Back and sides of a control cabinet, 530 x 380, z 85 to 1,305 above the floor. x from the middle, d forward from the back.

- Top: flat to d 68, then falls 22°; at the front the desk's lip hangs 34 down.
- Front: door with a 10 wide seal at x ±244 to ±254.
- Back: dock M10 at (±150, 145), ±8 in height; connector 35 x 82 at (0, 490), M4 on 32 x 103; cover M4 at (±97, 395/530); M6 studs at (±210, 590/1,170), and for the earth at (−150, 520); scanners at (±215, 438), M4 at ±18, cable Ø10 18 lower.
- Side +x: fan Ø86 at d 259, z 518, M4 on 82.5 square; grommet Ø20 at d 65, z 626; pocket d 108 to 350, z 115 to 390.
- Side −x, d 190: keyed switch Ø22.5 at z 900; glands Ø16.5 at z 200, 280; regulator M4 at d 95, 125, z 280. The fan's air passes here.
- 100 a year.

One blank of 2 mm DC01, laser-cut and folded four times, makes the back, both sides and a return at each front edge. Three separate walls would need two long corner welds, which warp thin sheet. With the fold, the only welds are to the parts above, below and in the pocket.

The returns are 22 wide. They stiffen the open front and give the door's seal its full 10 mm to land on. They stop short of the sloping top, where the desk's front lip comes down.

All openings are cut in the flat. The docking holes are upright slots with 16 mm between centres, which gives the ±8. The switch hole has a 3.2 notch, so the switch cannot turn. Cover and connector holes are Ø5.4 for clinch nuts, since 2 mm is thin for a thread.

Eight slots of 160 x 6 let the fan's air through: 7,600 mm² against 5,800 at the fan. The sheet is powder-coated after welding, with a Ø15 spot masked inside round the earth stud's hole, since paint would insulate it.

The part in CadQuery (millimetres):

```python
"""Cabinet shell. The back's outer face lies at y = -710 and d runs toward -y, so that y = -710 - d; z = 0 is the floor."""

import math
import cadquery as cq

DECK_Y0 = -710
DECK_T = 10
DECK_TOP = 175
BAR_H = 40
FRAME_TOP = DECK_TOP - DECK_T
FRAME_LOW = FRAME_TOP - BAR_H
LEVEL_RANGE = 8
SHEET = 2
CABINET_W, CABINET_D, CABINET_LOW, CABINET_TOP, DESK_FLAT, DESK_SLOPE, DESK_LIP = 530, 380, 85, 1305, 68, 22, 34
CABINET_BACK = DECK_Y0
DESK_FRONT_Z = CABINET_TOP - (CABINET_D - DESK_FLAT) * math.tan(math.radians(DESK_SLOPE))
RETURN_W = 22
POCKET_Y0 = -1060
POCKET_Y1 = -818
POCKET_Z0 = 115
POCKET_Z1 = 390
FAN_Y = -969
FAN_Z = 518
FAN_W = 92
FAN_HOLES = 82.5
GROMMET_Y, GROMMET_Z = -775, 626
PANEL_HOLE = 22.5
NOTCH_W = 3.2
NOTCH_REACH = 24.1
SCANNER_X = 215
SCANNER_Z = 438
DOCK_X, DOCK_Z = 150, FRAME_LOW + BAR_H / 2
COVER_SCREW_X = 97
COVER_SCREW_ZS = (395, 530)
CONNECTOR_Z = 490
CONNECTOR_CUT = (35, 82)
CONNECTOR_HOLES = (32, 103)
INLET_Y, MAIN_SWITCH_Z, MAINS_Z, AIR_Z, VENT_ZS = -900, 900, 200, 280, range(1000, 1101, 14)  # on the left wall
PANEL_STUDS = [(x, z) for x in (-210, 210) for z in (590, 1170)]
EARTH_STUD = (-150, 520)
CLEAR = {2: 2.4, 3: 3.4, 4: 4.5, 5: 5.5, 6: 6.6, 8: 9, 10: 11, 12: 13.5, 16: 17.5, 20: 22}


def square_of(side):
    return [(x * side / 2, y * side / 2) for x in (-1, 1) for y in (-1, 1)]


def block(x0, x1, y0, y1, z0, z1):
    return cq.Workplane("XY", origin=(x0, y0, z0)).box(x1 - x0, y1 - y0, z1 - z0, centered=False)


def both(x):
    return (-x, x)


HALF = CABINET_W / 2
RETURN_TOP = DESK_FRONT_Z - DESK_LIP - 1
SCANNER_SCREWS = both(18)
FAN_SCREWS = [(FAN_Y + y, FAN_Z + z) for y, z in square_of(FAN_HOLES)]
REGULATOR_SCREWS = [(INLET_Y + 80 + y, AIR_Z) for y in both(15)]
COVER_SCREWS = [(x, z) for x in both(COVER_SCREW_X) for z in COVER_SCREW_ZS]
CONNECTOR_SCREWS = [(x, CONNECTOR_Z + z) for x in both(CONNECTOR_HOLES[0] / 2) for z in both(CONNECTOR_HOLES[1] / 2)]
CLINCH_HOLE = 5.4


def back_wall():
    return cq.Workplane("XZ", origin=(0, CABINET_BACK, 0))


def left_wall():
    return cq.Workplane("YZ", origin=(-HALF, 0, 0))


def right_wall():
    return cq.Workplane("YZ", origin=(HALF - SHEET, 0, 0))


def shell_holes():
    """Wall, centres and diameter of the round holes."""
    return [
        (back_wall, [*PANEL_STUDS, EARTH_STUD], 6),
        (back_wall, [*COVER_SCREWS, *CONNECTOR_SCREWS], CLINCH_HOLE),
        (back_wall, [(x + e, SCANNER_Z) for x in both(SCANNER_X) for e in SCANNER_SCREWS], CLEAR[4]),
        (back_wall, [(x, SCANNER_Z - 18) for x in both(SCANNER_X)], 10),
        (right_wall, [(FAN_Y, FAN_Z)], FAN_W - 6),
        (right_wall, FAN_SCREWS, CLEAR[4]),
        (right_wall, [(GROMMET_Y, GROMMET_Z)], 20),
        (left_wall, [(INLET_Y, MAIN_SWITCH_Z)], PANEL_HOLE),
        (left_wall, [(INLET_Y, MAINS_Z), (INLET_Y, AIR_Z)], 16.5),
        (left_wall, REGULATOR_SCREWS, CLEAR[4]),
    ]


def make_cabinet_shell():
    """Back and both sides, with a return flange for the door."""
    t, height, slope = SHEET, CABINET_TOP - CABINET_LOW, math.tan(math.radians(DESK_SLOPE))
    front = CABINET_BACK - CABINET_D
    floor = cq.Workplane("XY", origin=(0, CABINET_BACK - CABINET_D / 2, CABINET_LOW))

    # folded sheet, bent at an inner radius of one thickness
    outer = floor.box(CABINET_W, CABINET_D, height, centered=(True, True, False)).edges("|Z").fillet(2 * t)
    inner = floor.box(CABINET_W - 2 * t, CABINET_D - 2 * t, height, centered=(True, True, False)).edges("|Z").fillet(t)
    door = block(*both(HALF - RETURN_W), front - t, front + t, CABINET_LOW, CABINET_TOP)
    shell = outer.cut(inner).cut(door)

    # sloping top of the sides, and the upper end of the returns
    above = (
        cq.Workplane("YZ")
        .polyline([
            (CABINET_BACK - DESK_FLAT, CABINET_TOP),
            (front + 2 * t, CABINET_TOP - (CABINET_D - 2 * t - DESK_FLAT) * slope),
            (front + 2 * t, RETURN_TOP),
            (front - 1, RETURN_TOP),
            (front - 1, CABINET_TOP),
        ])
        .close()
        .extrude(CABINET_W, both=True)
    )
    shell = shell.cut(above)

    shell = shell.cut(block(HALF - t, HALF, POCKET_Y0, POCKET_Y1, POCKET_Z0, POCKET_Z1))
    shell = shell.cut(left_wall().pushPoints([(INLET_Y, z) for z in VENT_ZS]).slot2D(160, 6).extrude(t))

    # upright slots for the M10 docking screws
    shell = shell.cut(
        back_wall().pushPoints([(x, DOCK_Z) for x in both(DOCK_X)]).slot2D(2 * LEVEL_RANGE + CLEAR[10], CLEAR[10], 90).extrude(t)
    )
    shell = shell.cut(back_wall().center(0, CONNECTOR_Z).rect(*CONNECTOR_CUT).extrude(t))
    shell = shell.cut(
        block(-HALF, t - HALF, INLET_Y - NOTCH_W / 2, INLET_Y + NOTCH_W / 2, MAIN_SWITCH_Z, MAIN_SWITCH_Z + NOTCH_REACH - PANEL_HOLE / 2)
    )
    for wall, points, d in shell_holes():
        shell = shell.cut(wall().pushPoints(points).circle(d / 2).extrude(t))
    return shell


result = make_cabinet_shell()
```
